Under a toy servo sits a building block that can turn freely. This part is its axle, put in from inside the case. 20,000 are needed each year.

Measure from the case's inner floor, positive outward through the floor.
- Hole in the floor: 6.15 mm, chamfered to 6.75 at its inner mouth, out to 1.6, where the case has its thrust face.
- The block's inner face is at 1.7. It has a cross-shaped recess: two bars 5.45 x 1.85, 2.1 deep. Axle and block must turn together.
- A 1.7 x 5 tapping screw comes from the block's far side; its head bears at 4.85.
- Inside the case, two ribs leave 7.4 mm between them.
- A child may pull the block with 50 N.
- It is turned by hand, without grease.

The pull decides the inner end. A flange 7.2 across fits between the ribs and overlaps the hole's chamfered mouth by about 0.2 mm all round. That ring is 4.9 mm², so 50 N gives about 10 MPa on the case. So narrow a seat needs a pull test. The flange is 2.2 thick.

Acetal suits it because it slides dry on ABS and takes a thread-forming screw. It is moulded in one piece.

The journal is 6.0 in diameter and ends at 1.7. The screw therefore clamps the block against the axle and not against the case, and 0.1 mm of end play remains. Beyond it stands a cross of two bars, 5.4 x 1.8 and 2.1 high, which fills the block's recess and turns it.

The screw's tip comes to -0.15. The 1.35 pilot hole runs on to -0.75, so the screw never bottoms, and the flange stays closed behind it. The gate is sunk in a dimple in the flange's face.

CAD program (CadQuery, mm):

```python
"""Spindle. The idler's axle; z = 0 is the face that lies on the floor of the case, and the cross points to +z."""

import cadquery as cq

PLAY = 0.05  # case and block each stand this far back from the plane where they meet
EDGE = 0.3  # lead-in on the cross; the pilot hole runs twice this past the screw's tip
SMALL_PILOT = 1.35
BORE_LEAD = 0.2  # lead-in at the journal's end
DIMPLE = (1.4, 0.4)  # wide and deep: the gate's pip stays below the flange's back
GATE_R = {"first": 2.4, "second": 4, "wheel": 3.5, "hub": 5, "shaft": 3.2, "spindle": 2.2}
SERVO_WALL = 1.3
SERVO_FLOOR = PLAY + SERVO_WALL
JOURNAL = 6
SPINDLE_FLANGE, SPINDLE_THICK = 7.2, 2.2
SPLINE, SPLINE_HIGH, BLOCK_FLOOR = (5.4, 1.8), 2.1, 3.5  # a cross: length and width of its bars
RELIEF = 0.3  # the block's inner face stands back this much more, to make room for the case's thrust face
BLOCK_FACE = PLAY + RELIEF
CENTRE_SCREW_LONG = 5


def splined_end(body, shoulder):
    """Adds a journal up to the height shoulder, and above it the cross for a rotary block, with the pilot hole for its screw."""
    top = shoulder + SPLINE_HIGH
    journal = cq.Workplane("XY").circle(JOURNAL / 2).extrude(shoulder).faces(">Z").chamfer(BORE_LEAD)
    body = body.union(journal)
    for long, wide in (SPLINE, SPLINE[::-1]):
        bar = (
            cq.Workplane("XY", origin=(0, 0, shoulder - BORE_LEAD))
            .box(long, wide, SPLINE_HIGH + BORE_LEAD, centered=(True, True, False))
            .faces(">Z")
            .chamfer(EDGE)
        )
        body = body.union(bar)
    pilot_end = shoulder - BLOCK_FACE + BLOCK_FLOOR - CENTRE_SCREW_LONG - 2 * EDGE
    return body.faces(">Z").workplane(origin=(0, 0, top)).hole(SMALL_PILOT, top - pilot_end)


spindle = cq.Workplane("XY").circle(SPINDLE_FLANGE / 2).extrude(-SPINDLE_THICK)
spindle = splined_end(spindle, SERVO_FLOOR + BLOCK_FACE)

# the recess for the pin gate
spindle = (
    spindle.faces("<Z")
    .workplane(origin=(GATE_R["spindle"], 0, -SPINDLE_THICK))
    .hole(*DIMPLE)
)

result = spindle
```
